This housing carries the drill end of a 16 mm shaft on air at 300,000 rpm: its front face, the datum, takes 75 N of thrust from a 29 mm flange, and inside it floats a journal sleeve, 19 mm outside and 22 mm long, on four 19 × 1.5 mm O-rings, with jets 6.75 mm either side of its middle and a snap ring for a 20 mm bore behind it. It fits a 44 mm barrel bore, where air at 0.6 MPa arrives 3.9 mm behind the datum, and cooling water enters and leaves 14.1 mm behind it, 27 degrees either side of the air. A plate 2.5 mm ahead, held off by a spacer ring with a 30 mm bore, has three M2 threads on a 17.5 mm radius, 60, 180 and 300 degrees from the air; the motor begins 28 mm behind the datum, spent air must leave that way, and 1,500 are needed a year.

Bronze CuSn12 takes 0.2 mm drills and survives a touch if the air fails. The housing is turned, then ground to 43.99 mm where it pilots in the barrel.

- **Thrust face:** thirty 0.2 mm jets lie on an 11.6 mm radius. Feed drillings 1.8 mm behind the face leave each jet only 1.2 mm long. Every sixth place is left free for the screws and the three 2.7 mm vents.
- **Outside:** the front 7 mm is reduced to 41.6 mm as an air chamber. Two O-ring grooves keep the water between them.
- **Sleeve seat:** the sleeve's middle lies at 14.1 mm, level with the water. The 19.2 mm bore gives 0.1 mm of float, and 21.5 mm grooves squeeze the rings by 17%. Water runs round the middle, with an air room on each side, joined by a drilling outside the water room.
- **Screws:** 14 mm counterbores let M2 × 20 screws reach the plate.

CAD program (CadQuery, mm):

```python
"""Front bearing."""

from math import cos, radians, sin, tan
import cadquery as cq

PILOT_FIT = 0.01  # ground lands that line the bearings up
EDGE = 0.3
TAP_DRILL = {2: 1.6, 2.5: 2.05, 3: 2.5, 4: 3.3, 5: 4.2, 9.73: 8.8, 12: 10.5}
CLEARANCE = {2: 2.4, 2.5: 2.9, 3: 3.4, 4: 4.5}
COUNTERBORE = {2: 4.2, 2.5: 5, 4: 7.5}
SEAL_W = 2
SEAL_LAND = 1
SPIGOT_L = SEAL_W + 2 * SEAL_LAND
SEAL_ROOT = 41.6
BORE = 44
UNDERCUT_W = 6.2
SLEEVE_D = 19
SLEEVE_L = 22
SLEEVE_FLOAT = 0.1
JET_D = 0.2
JET_ROWS = (-6.75, 6.75)
DAMPERS, DAMPER_W, DAMPER_ROOT = (-9.28, -4.22, 4.22, 9.28), 1.85, 21.5  # squeezed 17%
AIR_ROOM_D, AIR_ROOM_W, WATER_ROOM_D, WATER_ROOM_W = 25.6, 1.6, 22.6, 5
SEAT_GROOVES = [*[(DAMPER_ROOT, z, DAMPER_W) for z in DAMPERS], *[(AIR_ROOM_D, z, AIR_ROOM_W) for z in JET_ROWS], (WATER_ROOM_D, 0, WATER_ROOM_W)]
SEAT_D, SEAT_HALF, SEAT_MOUTH, LIP_BORE = SLEEVE_D + 2 * SLEEVE_FLOAT, SLEEVE_L / 2 + SLEEVE_FLOAT, 13.4, 17
CLIP_BORE = 20
CLIP_GROOVE = 20.6
CLIP_GROOVE_W = 1.1
LINK_R = 13
LINK_ANGLE = 150
LINK_THREAD = 2.5
LINK_FEED_D = 1.8
LINK_FEED_AT = 8.5
WATER_HOLE, WATER_HOLE_Y = 3.5, 9.3
THRUST_BORE = 18.5
SPACER_BORE = 30
FRONT_LIP = 3
FLARE_L = 2
FRONT_SEAT = FRONT_LIP + SEAT_HALF
FRONT_L = FRONT_SEAT + SEAT_MOUTH
FRONT_LANDS = (FRONT_SEAT - UNDERCUT_W / 2 - SPIGOT_L, FRONT_L - SPIGOT_L - EDGE)  # each with an O-ring; before them lie air and water
JET_R, THRUST_JETS = 11.6, [a for a in range(0, 360, 10) if a % 60]  # in the face that takes the drilling force
FEED_D, THRUST_FEED = 1.2, 1.8  # drillings behind the thrust jets, and their depth under the face
EXHAUST_D, VENT_ANGLES = 2.7, (0, 120, 240)
RELIEF_D, RELIEF_AT, RELIEF_LEAN = 1.2, 1.3, 70
CARTRIDGE_SCREW_R, CARTRIDGE_SCREW_SUNK = 17.5, 14


def circle(r, angles):
    return [(r * cos(radians(a)), r * sin(radians(a))) for a in angles]


CARTRIDGE_SCREWS = circle(CARTRIDGE_SCREW_R, range(60, 360, 120))
VENTS = circle(SPACER_BORE / 2, VENT_ANGLES)
RELIEF_L = (SPACER_BORE - LIP_BORE) / 2 / sin(radians(RELIEF_LEAN))
LINK = circle(LINK_R, [LINK_ANGLE])


def boss(d, z0, z1, places=((0, 0),)):
    return cq.Workplane("XY", origin=(0, 0, z0)).pushPoints(places).circle(d / 2).extrude(z1 - z0)


def drilled(d, mouth, floor, z, angle):
    """A blind hole toward the axis, ending in the drill's point."""
    tip = floor - d / 2 / tan(radians(59))
    return (
        cq.Workplane("XY")
        .polyline([(tip, 0), (floor, d / 2), (mouth, d / 2), (mouth, 0)])
        .close()
        .revolve(360, (0, 0, 0), (1, 0, 0))
        .translate((0, 0, z))
        .rotate((0, 0, 0), (0, 0, 1), angle)
    )


def sleeve_seat(body, middle, feed):
    """The bore in which a journal sleeve floats, between a lip and a snap ring. Air comes in at feed from its middle."""
    mouth = middle + SEAT_MOUTH
    body = (
        body.cut(boss(LIP_BORE, 0, mouth))
        .cut(boss(SEAT_D, middle - SEAT_HALF, mouth))
        .cut(boss(CLIP_BORE, middle + SEAT_HALF, mouth))
        .cut(boss(CLIP_GROOVE, middle + SEAT_HALF, middle + SEAT_HALF + CLIP_GROOVE_W))
    )
    for d, z, width in SEAT_GROOVES:
        body = body.cut(boss(d, middle + z - width / 2, middle + z + width / 2))
    return (
        body.cut(boss(TAP_DRILL[LINK_THREAD], middle - LINK_FEED_AT, mouth, LINK))
        .cut(boss(LINK_THREAD, mouth - LINK_TAP, mouth, LINK))
        .cut(drilled(LINK_FEED_D, BORE / 2, LINK_R - EDGE, middle + feed, LINK_ANGLE))
    )


def thrust_jets(body, face, feed, angles):
    for a in angles:
        body = body.cut(drilled(FEED_D, BORE / 2, JET_R - JET_D, feed, a))
    return body.cut(boss(JET_D, face, feed, circle(JET_R, angles)))


LINK_TAP = 3.7

bearing = boss(SEAL_ROOT, 0, FRONT_L)  # the air chamber lies round this
bearing = bearing.union(boss(BORE - PILOT_FIT, FRONT_LANDS[0], FRONT_L).faces(">Z").edges().chamfer(EDGE))
for z in FRONT_LANDS:
    groove = (
        cq.Workplane("XY", origin=(0, 0, z + SEAL_LAND))
        .circle(BORE / 2)
        .circle(SEAL_ROOT / 2)
        .extrude(SEAL_W)
    )
    bearing = bearing.cut(groove)
bearing = sleeve_seat(bearing, FRONT_SEAT, -LINK_FEED_AT)

flare = (
    cq.Workplane("XZ")
    .polyline([(0, 0), (THRUST_BORE / 2, 0), (LIP_BORE / 2, FLARE_L), (0, FLARE_L)])
    .close()
    .revolve(360, (0, 0, 0), (0, 1, 0))
)
bearing = bearing.cut(flare)
bearing = thrust_jets(bearing, 0, THRUST_FEED, THRUST_JETS)

water = (  # aimed round the sleeve's far side
    cq.Workplane("YZ")
    .pushPoints([(y, FRONT_SEAT) for y in (-WATER_HOLE_Y, WATER_HOLE_Y)])
    .circle(WATER_HOLE / 2)
    .extrude(BORE / 2)
)
bearing = bearing.cut(water)
bearing = bearing.cut(boss(EXHAUST_D, 0, FRONT_L, VENTS))  # spent air from the flange's rim

lean = radians(RELIEF_LEAN)
relief = (  # and from its root
    cq.Workplane(cq.Plane(
        origin=(LIP_BORE / 2, 0, RELIEF_AT),
        xDir=(cos(lean), 0, -sin(lean)),
        normal=(sin(lean), 0, cos(lean)),
    ))
    .circle(RELIEF_D / 2)
    .extrude(RELIEF_L)
)
for a in VENT_ANGLES:
    bearing = bearing.cut(relief.rotate((0, 0, 0), (0, 0, 1), a))

bearing = (
    bearing.faces(">Z")
    .workplane(origin=(0, 0, 0))
    .pushPoints(CARTRIDGE_SCREWS)
    .cboreHole(CLEARANCE[2], COUNTERBORE[2], CARTRIDGE_SCREW_SUNK)
)

result = bearing
```
